The table top rises on two swinging linkages, and each has two of these arms, so we need 1,200 a year. Take the axis of the 30 mm cross shaft as datum; the arm is fixed to the shaft there. At 285 mm from it the arm holds a 36 mm stud that carries the frame's pivot. At 120 mm from the shaft, square to that line and on the lower side, a tie bar pivots in a pressed bush of 20 mm outside diameter and 10 mm length.

The arm swings from 52 degrees below level to 55 above. Design for 3.5 kN straight down on the frame's pivot, acting 82 mm outboard of the arm's mid-plane. A sheet finger guard is screwed to the upper edge with M5 screws at 125 and 170 mm from the shaft. Indoor use, wiped with disinfectant.

The load sits 82 mm to one side, so the arm is bent out of its plane as well as within it. That sets the thickness.

With the arm at 55 degrees, the sideways bending is 3,500 × 82 × sin 55 = 235 Nm. Beside the stud the plate is about 70 mm wide. At 12 mm thick its section modulus is 1,680 mm³ and the stress is 140 MPa. At 6 mm it would be 560 MPa, past the yield of S355.

The outline is a triangle round the three eyes, grown by 28 mm. That leaves almost 10 mm of steel round the stud's hole, and joins the crank to the arm without a bend or a weld.

It is laser cut from S355 plate, which welds readily to shaft and stud. The bush hole is reamed for its press fit. Two M5 threads, 10 mm deep, go into the upper edge for the guard. Powder coat covers the rest, with the fits masked.

The part in CadQuery (millimetres):

```python
"""Link arm."""

import cadquery as cq

LINK = 285
CRANK = 120
SHAFT_D = 30
STUB_D = 36
ARM_R = 28
PLATE = 12
GUARD_SCREWS = (-170, -125)
CRANK_BUSH_D = 20


def tapped(d, point, depth):
    """A blind thread over its tap drill."""
    drill = {5: 4.2, 8: 6.8, 10: 8.5, 12: 10.2}[d]
    top = cq.Workplane("XY", origin=point)
    thread = top.circle(d / 2).extrude(-depth)
    return thread.union(top.circle(drill / 2).extrude(-(depth + 6)))


eyes = {(0, 0): SHAFT_D + 0.3, (-LINK, 0): STUB_D + 0.3, (0, -CRANK): CRANK_BUSH_D}
arm = (
    cq.Workplane("YZ")
    .polyline(list(eyes))
    .close()
    .offset2D(ARM_R, "arc")
    .extrude(PLATE / 2, both=True)
)
for at, d in eyes.items():
    arm = arm.cut(cq.Workplane("YZ").moveTo(*at).circle(d / 2).extrude(PLATE, both=True))
for y in GUARD_SCREWS:
    arm = arm.cut(tapped(5, (0, y, ARM_R), 10))

result = arm
```
